Two of these blocks, one at each end, carry the fine screw that drives a spectrophotometer's grating. One design serves both ends. Heights are from the bench top, side distances from the screw's axis.

- Screw: M8, axis 18 mm up, in a bearing 11 mm outside and 5 mm wide. The bearing's inner ring is 6.9 mm outside; its outer ring starts at 7.3 mm.
- Guide rod: 5.98 mm, 18 mm up and 22 mm to the side, through both blocks and held fast.
- Bench: 8 mm thick, with 3.4 mm holes at -22 and +28 mm.
- The nut between the blocks stops against their facing sides. At the motor's end, a turning coupling starts 9 mm behind that side.
- A strip on the nut passes over the far block, 27 mm up.
- Thrust: 8 N toward the motor in use, 180 N either way when the nut hits a stop.
- 2,400 a year.

The screw and its guide rod must run parallel, so both bores are cut from one side in one setting of a milled 6061 block.

The thickness of 8 mm is a 5 mm bearing seat plus a 3 mm shoulder, and leaves 1 mm to the coupling. The shoulder's 9 mm hole supports the outer ring only, and clears the inner ring and the M8 thread.

Both seats open away from the motor. At the motor's end the working thrust therefore presses the bearing onto its shoulder. At the far end, a run into the other stop pulls on the retaining compound, with 180 / (π x 11 x 5) = 1 MPa.

The block is 26 mm high. That gives the set screw 5 mm of thread above the guide rod, and passes 1 mm under the strip. Two M3 threads in the base, 9.5 mm deep, hold it down. A stop load of 180 N, 18 mm up, pulls each screw with about 180 x 18 / 4 / 2 = 405 N.

CAD program (CadQuery, mm):

```python
"""Bearing block.

z = 0 is the bench top. y = 0 is the grating's axis, so the screw's axis
lies at y = -66. x = 0 is the middle of the thickness, with the motor toward +x.
"""

import cadquery as cq

SCREW_Y = -66
GUIDE_Y = -44
SCREW_Z = 18
BLOCK_T = 8
DRIVE_FEET = (-88, -38)
HOUSING_H = 26
COARSE = {2: 0.4, 3: 0.5, 4: 0.7, 5: 0.8, 6: 1}


def tap(d, depth, points):
    """A blind metric thread over its deeper core hole."""
    thread = cq.Workplane("XY").pushPoints(points).circle(d / 2).extrude(depth)
    core = (
        cq.Workplane("XY")
        .pushPoints(points)
        .circle((d - COARSE[d]) / 2)
        .extrude(depth + 3 * COARSE[d])
    )
    return thread.union(core)


def inset(span, by):
    return span[0] + by, span[1] - by


DRIVE_SCREWS = [(0, y) for y in DRIVE_FEET]


def drive_block(thick, high):
    y0, y1 = inset(DRIVE_FEET, -5)
    guide = (
        cq.Workplane("YZ", origin=(-thick / 2, GUIDE_Y, SCREW_Z))
        .circle(6 / 2)
        .extrude(thick)
    )
    return (
        cq.Workplane("XY", origin=(0, y0, 0))
        .box(thick, y1 - y0, high, centered=(True, False, False))
        .cut(guide)
        .cut(tap(3, 9.5, DRIVE_SCREWS))
    )


part = drive_block(BLOCK_T, HOUSING_H)
for d, depth in ((9, BLOCK_T), (11.02, 5)):  # seat for a 685 bearing
    part = part.cut(
        cq.Workplane("YZ", origin=(-BLOCK_T / 2, SCREW_Y, SCREW_Z))
        .circle(d / 2)
        .extrude(depth)
    )
part = part.cut(
    cq.Workplane("XY", origin=(0, GUIDE_Y, SCREW_Z))
    .circle(3 / 2)
    .extrude(HOUSING_H - SCREW_Z)
)

result = part
```
